A small survey boat needs its bow stiffened from inside, behind a rubber bumper. The bumper's foot is 27 mm across, and its M6 stud reaches 18 mm in from the outer skin. A 12 mm washer 1.6 mm thick and a locknut up to 8 mm high go on it.

Datum: X forward, Z up, Y from the centreline. The stud crosses the stem at X 1,075, Z 150, square to a face that leans 3 degrees. The hull is a formed plastic shell 2.2 mm thick. From above, the bow is an arc of radius 130 about X 946. Its keel line rises from Z 99 at X 1,025 to Z 122 at X 1,085. The deck's bonded seam lies at Z 169.5; stay below it.

A quay bump puts 2 kN along the stud, inward. The bilge may be wet with salt water. We need 100 a year, fitted before the deck goes on.

The thin skin can't take 2 kN at one spot, so the load has to go on into the bottom and up to the seam. The piece follows the hull's curved inside with a 0.2 mm glue line. A tool for that shape wouldn't pay at 100 a year, so it is sintered in PA12.

A 3 mm skin covers the bow from X 1,036 forward. Behind the stud stands a flat pad 28 mm wide, just over the bumper's foot; on that foot 2 kN is about 3.7 MPa. The pad's back is 8 mm from the outer skin. With washer and nut that makes at most 17.6 mm, just within the 18 mm stud.

Two 3 mm knees, 23 mm apart, run from the pad into the bottom and leave room for the nut between them. A 3 mm shelf, 1 mm under the seam, ties the top across. The back stays open, so loose powder comes out.

CAD program (FreeCAD, mm):

```python
"""Stem doubler. Bonded to stem and bottom; its two knees and its shelf lead a bump on the bumper into the bottom and the seam."""

import math
import FreeCAD as App
import Part
from FreeCAD import Vector

HULL_WALL = 2.2
SEAM_Z = 169.5
BOW_X, HALF_BEAM = 1076, 262
DRAFT = 3  # the transom and the stem lean by this
BOW_R = 130  # outline from above
BOTTOM_Z, KNUCKLE_Z = 38, 117
FORE_X = 545  # the bottom rises forward of this
CHINE_Y, KNUCKLE_Y = 216, 259
CHINE_ROUND, KEEL_ROUND, KNUCKLE_R = 7, 14, 8
FOREBODY = [  # x, keel z, chine y and z, knuckle y and z
    (FORE_X, BOTTOM_Z, CHINE_Y, BOTTOM_Z, KNUCKLE_Y, KNUCKLE_Z),
    (605, 36, 212, 42, 258, 117),
    (665, 32, 202, 48, 252, 117),
    (725, 31, 187, 55, 241, 117),
    (785, 34, 167, 63, 225, 117),
    (845, 43, 143, 73, 204, 117),
    (905, 57, 116, 85, 176, 117),
    (965, 77, 87, 98, 142, 118),
    (1025, 99, 58, 112, 104, 124),
    (1085, 122, 30, 129, 64, 138),
]
BUMPER_Z = 150
DOUBLER_X, DOUBLER_WALL, DOUBLER_PAD, DOUBLER_RIB_Y, DOUBLER_SHELF = 1036, 3, (28, 8), 13, 22  # behind the bumper: its pad's width and depth from the skin
BOND = 0.2  # glue line between hull and doubler
CLEAR = {3: 3.4, 4: 4.5, 5: 5.5, 6: 6.6, 10: 10.2, 12: 12.2}
SIDES = (-1, 1)  # starboard, port


def tan(degrees):
    return math.tan(math.radians(degrees))


def sloping(x, z, slope):
    """A seat on the centreline whose normal leans forward from upright by slope."""
    return App.Placement(Vector(x, 0, z), App.Rotation(Vector(0, 1, 0), slope))


BUMPER = sloping(BOW_X - (SEAM_Z - BUMPER_Z) * tan(DRAFT), BUMPER_Z, 90 + DRAFT)


def line(a, b):
    return Part.LineSegment(a, b).toShape()


def bezier(*poles):
    curve = Part.BezierCurve()
    curve.setPoles(list(poles))
    return curve.toShape()


def station(rows, k, inset):
    """The hull's section at row k: keel, round chines and flared sides, which run on past the knuckle."""

    def corners(row):
        x, keel, chine_y, chine_z, knuckle_y, knuckle_z = row
        chine, knuckle = Vector(x, chine_y, chine_z), Vector(x, knuckle_y, knuckle_z)
        return [Vector(x, 0, keel), chine, knuckle + (knuckle - chine).normalize() * 40]

    here, before, after = (corners(rows[min(max(k + step, 0), len(rows) - 1)]) for step in (0, -1, 1))
    bottom, side = ((b - a).normalize().cross(Vector(1, 0, 0)) for a, b in zip(here, here[1:]))
    outward = [(Vector(0, 0, -1), bottom), ((bottom + side).normalize(), side), (side, side)]
    points = []
    for point, a, b, (way, normal) in zip(here, before, after, outward):
        rake = normal.dot(b - a) / (b.x - a.x) if rows[k][0] > FORE_X else 0
        points.append(point - way * (inset * math.hypot(1, rake) / way.dot(normal)))
    keel, chine, top = points
    along, up = (chine - keel).normalize(), (top - chine).normalize()
    leg = CHINE_ROUND - inset * math.tan(along.getAngle(up) / 2)
    port = [keel + along * KEEL_ROUND, chine - along * leg, chine, chine + up * leg, top, Vector(top.x, top.y, 2 * SEAM_Z)]
    starboard = [Vector(p.x, -p.y, p.z) for p in port]
    return Part.Wire([
        bezier(starboard[0], keel, port[0]),
        line(port[0], port[1]),
        bezier(port[1], port[2], port[3]),
        line(port[3], port[4]),
        line(port[4], port[5]),
        line(port[5], starboard[5]),
        line(starboard[5], starboard[4]),
        line(starboard[4], starboard[3]),
        bezier(starboard[3], starboard[2], starboard[1]),
        line(starboard[1], starboard[0]),
    ])


def hull_body(inset):
    """The hull's bow as a solid, inset from its outer skin; it stands 5 above the seam."""
    low, high = 20, SEAM_Z + 5
    foot = Vector(BOW_X - BOW_R, 0, low)
    low_r, high_r = (BOW_R - inset - (SEAM_Z - z) * tan(DRAFT) for z in (low, high))
    topsides = Part.makeCone(low_r, high_r, high - low, foot, Vector(0, 0, 1), 180)
    topsides.rotate(foot, Vector(0, 0, 1), -90)  # the half forward of the bow's centre
    sections = [station(FOREBODY, k, inset) for k in range(len(FOREBODY))]
    body = Part.makeLoft(sections, True, False, False, 8).common(topsides)
    knuckle = [
        e
        for f in body.Faces
        if isinstance(f.Surface, Part.Cone)
        for e in f.Edges
        if e.CenterOfMass.z < SEAM_Z and e.CenterOfMass.x > foot.x + 0.1
    ]
    return body.makeFillet(KNUCKLE_R - inset, knuckle)


top, (pad, depth) = SEAM_Z - 1, DOUBLER_PAD

hollow = hull_body(HULL_WALL + BOND + DOUBLER_WALL)
profile = [(DOUBLER_X, 0), (BOW_X, 0), (BOW_X, top), (BOW_X - DOUBLER_SHELF, top), (DOUBLER_X, KNUCKLE_Z)]
for side in SIDES:  # knees
    y = side * DOUBLER_RIB_Y - DOUBLER_WALL / 2
    knee = Part.Face(Part.makePolygon([Vector(x, y, z) for x, z in profile + profile[:1]]))
    hollow = hollow.cut(knee.extrude(Vector(0, DOUBLER_WALL, 0)))
shelf = Part.makeBox(
    2 * DOUBLER_SHELF, HALF_BEAM, 2 * DOUBLER_WALL, Vector(BOW_X - DOUBLER_SHELF, -HALF_BEAM / 2, top - DOUBLER_WALL)
)
hollow = hollow.cut(shelf)
# flat pad for the washer
washer_pad = Part.makeBox(2 * pad, pad, depth, Vector(-pad, -pad / 2, -depth))
hollow = hollow.cut(washer_pad.transformed(BUMPER.toMatrix()))

doubler = hull_body(HULL_WALL + BOND)
doubler = doubler.common(Part.makeBox(BOW_R, HALF_BEAM, top, Vector(DOUBLER_X, -HALF_BEAM / 2, 0)))
doubler = doubler.cut(hollow)
hole = Part.makeCylinder(CLEAR[6] / 2, depth + 1, Vector(0, 0, -depth - 1))
doubler = doubler.cut(hole.transformed(BUMPER.toMatrix()))

result = doubler.removeSplitter()
Part.show(result)
```
